This gear drives a robot carriage along a floor track.

- Rack: module 2, 20°, straight teeth, 19.6 high. Its pitch line lies 32 from the gear's axis.
- Play between the teeth: about 0.1, for a smooth run without jamming.
- Shaft: 22 diameter, 18.5 long below a 30 mm shoulder, with a 6 mm parallel key 16 long and an M8 thread in its end. The rack's middle is 13 below the shoulder.
- A 28 × 2 washer and a button-head screw 4.4 high hold the gear against the shoulder.
- A guard's floor lies 27.3 below the shoulder, and nothing may touch it.
- Push: 700 N steady, 2,000 N in an emergency stop, both ways, at up to 1 m/s.
- Greased automatically. 60 needed yearly.

A pitch radius of 32 at module 2 means 32 teeth. The emergency stop decides the steel: 2,000 N on one tooth over the rack's 19.6 gives about 140 MPa at the root, reversing, and the same few teeth meet the rack again every 201 mm. 16MnCr5, case-hardened, has a tough core under a hard flank.

The gear is 26 wide, so it covers the rack with 3.2 to spare at each side and ends 1.3 above the guard. That leaves no room for a screw head below it. A 30 mm recess 7 deep takes washer and head, 6.4 together. The washer's seat lies 0.5 beyond the shaft's end, so the screw clamps the gear and not the shaft.

The key carries 64 N m at a radius of 11, or 5.8 kN, about 140 MPa on its side. The blank is turned, keyed and hobbed soft. After hardening the bore is ground, so that the teeth run true. They are cut 0.1 thin for the play.

CAD program (CadQuery, mm):

```python
"""Pinion. A tooth points along +x. z = 0 is the middle of gear and rack; the shaft's shoulder bears on the upper face, at z = 13."""

import math
import cadquery as cq

MODULE = 2
TEETH = 32
PRESSURE = 20
BACKLASH = 0.1
PINION_R, TOOTH_PITCH = MODULE * TEETH / 2, math.pi * MODULE
PINION_W, PINION_BORE, PINION_KEY = 26, 22, 6

FLANK = math.tan(math.radians(PRESSURE))
PINION_SINK, PINION_KEY_TOP = 7, PINION_BORE / 2 + 2.8

base, tip, root = PINION_R / math.hypot(1, FLANK), PINION_R + MODULE, PINION_R - 1.25 * MODULE


def polar(r, a):
    return r * math.cos(a), r * math.sin(a)


def flank(r, side, turn):
    roll = math.sqrt(max(r / base, 1) ** 2 - 1)
    a = turn + side * ((TOOTH_PITCH / 2 - BACKLASH) / (2 * PINION_R) + FLANK - math.atan(FLANK) - roll + math.atan(roll))
    return polar(r, a)


radii = [root + (tip - root) * k / 4 for k in range(5)]
teeth = cq.Workplane("XY", origin=(0, 0, -PINION_W / 2)).moveTo(*flank(root, -1, 0))
for k in range(TEETH):
    turn, after = (math.radians(360 * j / TEETH) for j in (k, k + 1))
    teeth = (
        teeth.spline([flank(r, -1, turn) for r in radii[1:]], includeCurrent=True)
        .threePointArc(polar(tip, turn), flank(tip, 1, turn))
        .spline([flank(r, 1, turn) for r in radii[-2::-1]], includeCurrent=True)
        .threePointArc(polar(root, (turn + after) / 2), flank(root, -1, after))
    )

pinion = (
    teeth.close()
    .extrude(PINION_W)
    .faces("<Z")
    .workplane()
    .cboreHole(PINION_BORE, 30, PINION_SINK)
    .faces(">Z")
    .edges("%CIRCLE")
    .edges(cq.selectors.RadiusNthSelector(0))
    .chamfer(0.5)
)
keyway = cq.Workplane("XY").box(PINION_KEY_TOP, PINION_KEY, PINION_W, centered=(False, True, True))

result = pinion.cut(keyway)
```
